- Holds one track's wheel drive on the hull of a small tracked carrier. 80 a year.
- Datum: the drive's axis at the flange's outer face; x to the rear, z up.
- The drive seats on the outer face with a 139.6 mm spigot and six M10 threads on a 190 mm circle.
- A coaxial tube, 152 mm outside, comes from the hull and ends at the flange's back. The hull side is 3 mm plate, 175 mm inboard of the datum.
- A frame beam, 80 wide and 50 high with 8 mm corners, runs across the machine through x 255, z 33.
- Torque 675 N m at peak. The track pulls to the rear with 8.4 kN, at worst 15.8 kN, 60 mm outboard of the datum.
- Room: a track wraps round the axis at 158 mm radius and runs on to the rear. A 200 mm wheel turns at x 260, z −147.
- Mud and water.

The track's pull is the hard part. On the tube alone, 8.4 kN at 60 + 175 mm puts 2 kN m into a 3 mm hull side. So I make the flange reach back and grip the frame beam, which runs close behind the drive.

It is one 12 mm plate of S355, laser cut: a 220 mm disc that tapers to a 62 mm radius round the beam. The beam's hole has 0.2 mm of play a side for welding, and at least 17 mm of metal stays round it. The road wheel below clears the plate's lower flank by just over 10 mm.

The drive's spigot sits in a 140 mm bore, with six 11 mm holes round it. Hexagon heads on the back leave about 10 mm beside the tube for its weld. A 70 mm hole between bore and beam saves 0.36 kg and leaves 46 mm of plate above and below it.

The model, in CadQuery:

```python
"""Drive flange, drawn flat about the drive's axis: x to the rear, y up (the brief's z), z through the plate.
The outer face is z = 12 on the machine's left side and z = 0 on its right."""

import math
import cadquery as cq


def polar(radius, angle, about=(0, 0)):
    return about[0] + radius * math.cos(math.radians(angle)), about[1] + radius * math.sin(math.radians(angle))


def bearing_of(a, b):
    return math.degrees(math.atan2(b[1] - a[1], b[0] - a[0]))


CLEAR = {3: 3.2, 4: 4.5, 5: 5.5, 6: 6.6, 8: 9, 10: 11, 12: 13.5, 16: 17.5, 20: 21}  # clearance holes
TUBE_SLIP = 0.4
SPROCKET = (245, 297)
FRAME_Z = 265
FRAME = (60, 80, 5)
FRAME_TOP = FRAME_Z + FRAME[1] / 2
BEAM, BEAM_X = (80, 50, 4), (500, 1220)
BEAM_Z = FRAME_TOP + BEAM[1] / 2
DRIVE_STAY_R, DRIVE_STAY_HOLE = 62, (155, 70)  # the drive flange reaches back round the front beam; its hole: place, size
DRIVE_FLANGE = (220, 12)
DRIVE_PILOT = 140
DRIVE_BOLT_R = 95


def make_drive_flange():
    beam = BEAM_X[0] - SPROCKET[0], BEAM_Z - SPROCKET[1]
    radius = DRIVE_FLANGE[0] / 2
    bearing = bearing_of((0, 0), beam)
    spread = math.degrees(math.acos((radius - DRIVE_STAY_R) / math.dist((0, 0), beam)))

    window = (
        cq.Workplane("XY")
        .center(*beam)
        .rect(BEAM[0] + TUBE_SLIP, BEAM[1] + TUBE_SLIP)
        .extrude(DRIVE_FLANGE[1])
        .edges("|Z")
        .fillet(2 * BEAM[2])
    )
    return (
        cq.Workplane("XY")
        .moveTo(*polar(radius, bearing - spread))
        .lineTo(*polar(DRIVE_STAY_R, bearing - spread, beam))
        .threePointArc(polar(DRIVE_STAY_R, bearing, beam), polar(DRIVE_STAY_R, bearing + spread, beam))
        .lineTo(*polar(radius, bearing + spread))
        .threePointArc(polar(radius, bearing + 180), polar(radius, bearing - spread))
        .close()
        .extrude(DRIVE_FLANGE[1])
        .cut(window)
        .faces(">Z")
        .workplane(origin=(0, 0, 0))
        .hole(DRIVE_PILOT)
        .polarArray(DRIVE_BOLT_R, 0, 360, 6)
        .hole(CLEAR[10])
        .pushPoints([polar(DRIVE_STAY_HOLE[0], bearing)])
        .hole(DRIVE_STAY_HOLE[1])
    )


result = make_drive_flange()
```
